A small radio receiver, up to 19 x 12 x 4 mm, needs a place under the top deck of a quadcopter, where it can't rattle or short against the boards below.

Two round posts, 5 mm in diameter and knurled for their last 5 mm, meet the deck's underside 29.2 mm apart. Take the point midway between them, at the deck, as datum. The space behind the posts is free; ahead of them are the flight boards. Stay within 7 mm of the deck, as a video transmitter sits underneath.

The receiver's wires go forward and its antenna lead goes back. It should fit without tools or extra screws, before the deck is lowered on. 800 a year.

No tools and no screws suggests a soft tray pushed onto the posts. It is moulded in TPU, which also insulates the receiver.

Two sleeves, 9.6 mm across, have 4.8 mm bores, so they stretch by 0.2 mm on the posts and grip the knurl. A 0.5 mm lead-in underneath starts them over the post ends. The tray is 6.2 mm high with its rim at the deck, which serves as the lid.

The pocket measures 20 x 12.8 mm at the rim and is 5.2 mm deep, over a 1 mm floor. With 1 degree of draft it still clears the largest receiver at the bottom. The pocket lies behind the posts' centre line, away from the flight boards.

Lying loose in a pocket 4.2 mm deep, even the largest receiver would have 0.2 mm of play in height and over 0.6 mm each way along the floor, so it could rattle. The pocket is therefore 1 mm deeper and takes the 4 mm receiver on 1 mm double-sided foam tape, which holds thinner ones too. The tray is still within the 7 mm allowed.

A 6 mm notch in the front wall lets the wires out. The rear notch is 7 mm wide and also cuts through the floor, so the antenna lead can turn down as well as back.

CAD program (build123d, mm):

```python
"""Receiver tray. The deck is its lid. The receiver's wires leave by the front notch, its antenna lead by the rear one.
The origin lies midway between the posts, on the tray's underside: the deck is at z = TRAY_H."""

from build123d import *

DRAFT = 1  # degrees; seats that grip have none
SQUEEZE = 0.1  # by which a soft face is drawn into what it grips
LEAD_IN = 0.5
MID_POST_X = 14.6
POST_D = 5
SLEEVE_BORE = POST_D - 2 * SQUEEZE
TRAY_SLEEVE_D, TRAY_H = 9.6, 6.2  # high enough for the receiver on 1 mm foam tape
TRAY_W, TRAY_FROM, TRAY_TO, TRAY_R = 22.4, -1.2, 14, 1.7  # from the posts, rearward
TRAY_WALL, TRAY_FLOOR = 1.2, 1
WIRE_NOTCH, COAX_NOTCH, COAX_NOTCH_L = 6, 7, 3  # towards the stack, and towards the tail


def pair(x, y):
    return [(-x, y), (x, y)]


def from_below(places, z):
    return [Location((x, y, z), (180, 0, 0)) for x, y in places]


rim, middle = Plane.XY.offset(TRAY_H), (TRAY_FROM + TRAY_TO) / 2
with BuildPart() as tray:
    with BuildSketch(rim):
        with Locations((0, middle)):
            RectangleRounded(TRAY_W, TRAY_TO - TRAY_FROM, TRAY_R)
    extrude(amount=-TRAY_H, taper=DRAFT)
    with BuildSketch(rim), Locations(pair(MID_POST_X, 0)):
        Circle(TRAY_SLEEVE_D / 2)
    extrude(amount=-TRAY_H, taper=DRAFT)
    with BuildSketch(rim), Locations((0, middle)):
        RectangleRounded(TRAY_W - 2 * TRAY_WALL, TRAY_TO - TRAY_FROM - 2 * TRAY_WALL, TRAY_R - TRAY_WALL)
    extrude(amount=TRAY_FLOOR - TRAY_H, taper=DRAFT, mode=Mode.SUBTRACT)
    with BuildSketch(rim), Locations((0, TRAY_FROM)):
        Rectangle(WIRE_NOTCH, 4 * TRAY_WALL)
    extrude(amount=TRAY_FLOOR - TRAY_H, taper=DRAFT, mode=Mode.SUBTRACT)
    with BuildSketch(rim), Locations((0, TRAY_TO)):
        RectangleRounded(COAX_NOTCH, 2 * COAX_NOTCH_L, TRAY_WALL)
    extrude(amount=-TRAY_H, taper=DRAFT, mode=Mode.SUBTRACT)
    with Locations(from_below(pair(MID_POST_X, 0), 0)):
        CounterSinkHole(SLEEVE_BORE / 2, SLEEVE_BORE / 2 + LEAD_IN, counter_sink_angle=90)

result = tray.part
```
